A sweeper's roller brush spins in a steel tunnel and is changed through a round hole in the tunnel's right wall. This part closes the hole.

Positions are (y aft, z up from the ground):
- hole: 288 mm across, centre (765, 140);
- M6 nuts in the wall at (693, 277), (876, 260), (922, 110);
- wall: y 586 to 945, z 66 to 395;
- the roller's 26 mm neck passes out here. Its axis swings about (560, 290) at a radius of 254 mm, from (748, 119) to (797, 198);
- a 190 mm rubber disc turns with the neck inside and screens the opening up to 95 mm from the neck's axis;
- the body's skirt hangs 226 mm outside the wall, down to z 128;
- a rubber strip hangs outside under a steel bar, both from y 602 to 943, on M5 screws at y 622.5, 857.5 and 907.5, z 78; the wall has 9 mm holes for the tips of the first and last;
- the nearest arm is 10.8 mm outside the wall;
- grit and stones arrive at up to 7.5 m/s.

200 a year, each removed many times in its life.

Stones wear this plate from inside, and the rubber strip needs threads in it. Both speak for steel: 3.04 mm S235, flat, cut by laser. It leaves more than 7 mm to the arm outside.

The neck decides the main feature. A slot 34 mm wide follows its arc, with 4 mm of room on each side and some spare at the top. The slot is open at the foot, about 50 mm wide there, so the cover never has to be threaded over the end of the neck. With worn bristles the neck runs lowest, and up to 28 mm of the slot's top then lies open beyond the disc. Grit that flies out level there strikes the skirt, but grit that dives by more than about 15 degrees can pass under it, toward people's feet. To stop that, the neck's arm must get a plate that covers the slot's top from outside.

The outline runs from y 598 to 943 and z 66 to 310. It laps the hole by 26 mm at the top and 34 mm at the rear. The upper front corner is cut off and still laps by about 10 mm.

Three 6.6 mm holes take the M6 screws, few enough for quick brush changes. The strip's three M5 threads are tapped in the plate itself, so strip and cover come away together, along with the neck and the arm that carries it. Strip and bar cross the slot's foot, so they must be unscrewed before the cover can leave the neck. It is powder coated with the threads masked.

The part in build123d (millimetres):

```python
"""Tunnel cover."""

from math import asin, degrees, hypot
from build123d import *

SHEET = 3.04
FLAP = 4
CLEAR = {3: 3.4, 4: 4.5, 5: 5.5, 6: 6.6, 8: 9, 10: 11, 12: 13.5}  # ISO 273 medium
PIVOT_Y = 560
PIVOT_Z = 290
ROLLER_Y = 765
ROLLER_R = 140
ROLLER_SWING = (-6, 15)
TUNNEL_HALF = 269
TUNNEL_Y = 598
TUNNEL_END = 947
TUNNEL_Z = 66
CLAMP_Z = TUNNEL_Z + 12
UP = (0, 0, 1)
LEFT = (1, 0, 0)
RIGHT = (-1, 0, 0)
AFT = (0, 1, 0)
HANGING = (Align.CENTER, Align.CENTER, Align.MAX)


def at(point, way=UP, across=None):
    """A place whose z points this way."""
    return Location(Plane(point, x_dir=across or (AFT if abs(Vector(way).normalized().X) > 0.9 else LEFT), z_dir=way))


def raised(places, height):
    return [p * Pos(0, 0, height) for p in places]


ARM_WAY = Vector(0, ROLLER_Y - PIVOT_Y, ROLLER_R - PIVOT_Z).normalized()
CHEEK_X = TUNNEL_HALF + SHEET
COVER_SCREWS = [at((-CHEEK_X - SHEET, y, z), RIGHT) for y, z in ((693, 277), (876, 260), (922, 110))]
FLAP_MID = (TUNNEL_Y + TUNNEL_END) / 2
SIDE_FLAP_SCREWS = [at((x, FLAP_MID + y, CLAMP_Z), way) for x, way in ((CHEEK_X + FLAP + SHEET, LEFT), (-CHEEK_X - FLAP - 2 * SHEET, RIGHT)) for y in (-150, 85, 135)]


def holes(places, d, depth=14):
    """Holes from each place inward, in the piece being built."""
    with Locations(*raised(places, 1)):
        Cylinder(d / 2, depth + 1, align=HANGING, mode=Mode.SUBTRACT)


def outline(plane, *corners):
    """A sketch through corners (u, v), or (u, v, radius) where they are rounded."""
    with BuildSketch(plane) as sketch:
        Polygon(*(c[:2] for c in corners), align=None)
        for c in corners:
            if len(c) == 3:
                fillet(sketch.vertices().sort_by_distance((*c[:2], 0))[0], c[2])
    return sketch.sketch


STUB_NECK = 26


def shaft_way(x):
    """The slot in which the neck of a roller's stub swings, open at the foot."""
    r, reach, dip = STUB_NECK / 2 + 4, hypot(ROLLER_Y - PIVOT_Y, ROLLER_R - PIVOT_Z), degrees(asin(ARM_WAY.Z))
    low, high = dip + ROLLER_SWING[0], dip + ROLLER_SWING[1] + 3
    with BuildSketch(Plane.YZ.offset(x)) as way:
        with BuildLine():
            inner = CenterArc((PIVOT_Y, PIVOT_Z), reach - r, low - 1.5, high - low + 1.5)
            outer = CenterArc((PIVOT_Y, PIVOT_Z), reach + r, dip + 1, high - dip - 1)
            TangentArc(inner @ 1, outer @ 1, tangent=inner % 1)
            Polyline(inner @ 0, ((inner @ 0).X, 0), ((outer @ 0).X, 0), outer @ 0)
        make_face()
    extrude(way.sketch, amount=SHEET, dir=LEFT, mode=Mode.SUBTRACT)


with BuildPart() as cover:
    x = -CHEEK_X - SHEET
    extrude(outline(Plane.YZ.offset(x), (TUNNEL_Y, TUNNEL_Z, 4), (TUNNEL_END - 4, TUNNEL_Z, 4), (TUNNEL_END - 4, 310, 10), (698, 310, 10), (TUNNEL_Y, 174, 10)), amount=SHEET, dir=LEFT)
    shaft_way(x)
    holes(COVER_SCREWS, CLEAR[6])
    holes(SIDE_FLAP_SCREWS[3:], 5)  # M5

result = cover.part
```
